An assistant changes magnification with either of two knobs, one on each side of an aluminium housing. One shaft joins them and drives a pinion between.

Datum is the middle of the housing. Its outer faces stand 27 mm to either side, with reamed 8 mm bearing holes through both walls. The shaft goes in from one side, through the pinion, which is already inside. The pinion has an 8 mm bore and an M3 set screw 7 mm from the middle. The bought knobs have a 4 mm bore, 10 mm deep, and an M3 set screw 5 mm from their inner face. They must not rub on the housing.

Allow 0.5 N m from the hand. Turning is slow, greased and indoors. 450 a year.

Because the shaft slides in through the bearing holes, nothing on it may exceed 8 mm. It is a plain stepped pin: 7.96 mm over the middle 54.4 mm, and 3.98 mm for 9 mm at each end.

The shoulders stand 0.2 mm outside the housing's faces. The knobs seat on them, each over a nylon washer of 4.3 x 12 x 1 mm, and so keep the shaft in place. It can still slide 0.2 mm either way, and without the washers a knob that is pushed in would then rub on the housing. The washer touches the housing first and keeps the knob 1 mm off. The set screws stand 6 mm from the shoulders, well on their flats.

Three flats take the set screws. The pinion's is 0.5 mm deep and 8 mm long, which leaves room to set the mesh. Those for the knobs lie 1.5 mm off the axis and run out to the ends. There 0.5 N m makes roughly 57 MPa of shear, easy for brass.

Free-cutting brass turns quickly and runs well in the aluminium holes with a little grease, so no bushes are needed. The shaft is turned from both ends, then the flats are milled.

The model, in CadQuery:

```python
"""Changer shaft."""

import cadquery as cq

CHANGER_SHAFT_D = 8
BULGE_HALF = 27
KNOB_SHAFT = 4
KNOB_FLAT = 1.5
KNOB_BORE_L = 10

seat = BULGE_HALF + 0.2  # a nylon washer, 1 thick, lies between each shoulder and its knob

journals = (
    cq.Workplane("XY")
    .cylinder(2 * (seat + KNOB_BORE_L - 1), (KNOB_SHAFT - 0.02) / 2)
    .faces("|Z")
    .edges()
    .chamfer(0.3)
)
knob_flats = (
    cq.Workplane("XY")
    .pushPoints([(KNOB_FLAT + 1, 0, side * (seat + KNOB_BORE_L / 2 + 1)) for side in (-1, 1)])
    .box(2, KNOB_SHAFT, KNOB_BORE_L)
)

shaft = (
    cq.Workplane("XY")
    .cylinder(2 * seat, (CHANGER_SHAFT_D - 0.04) / 2)
    .faces("|Z")
    .edges()
    .chamfer(0.3)
    .union(journals)
    .cut(
        cq.Workplane("XY", origin=(CHANGER_SHAFT_D / 2 - 0.5, 0, 3))
        .box(CHANGER_SHAFT_D / 2 + 0.5, 8, 8, centered=(False, True, False))
    )
    .cut(knob_flats)
)

result = shaft
```
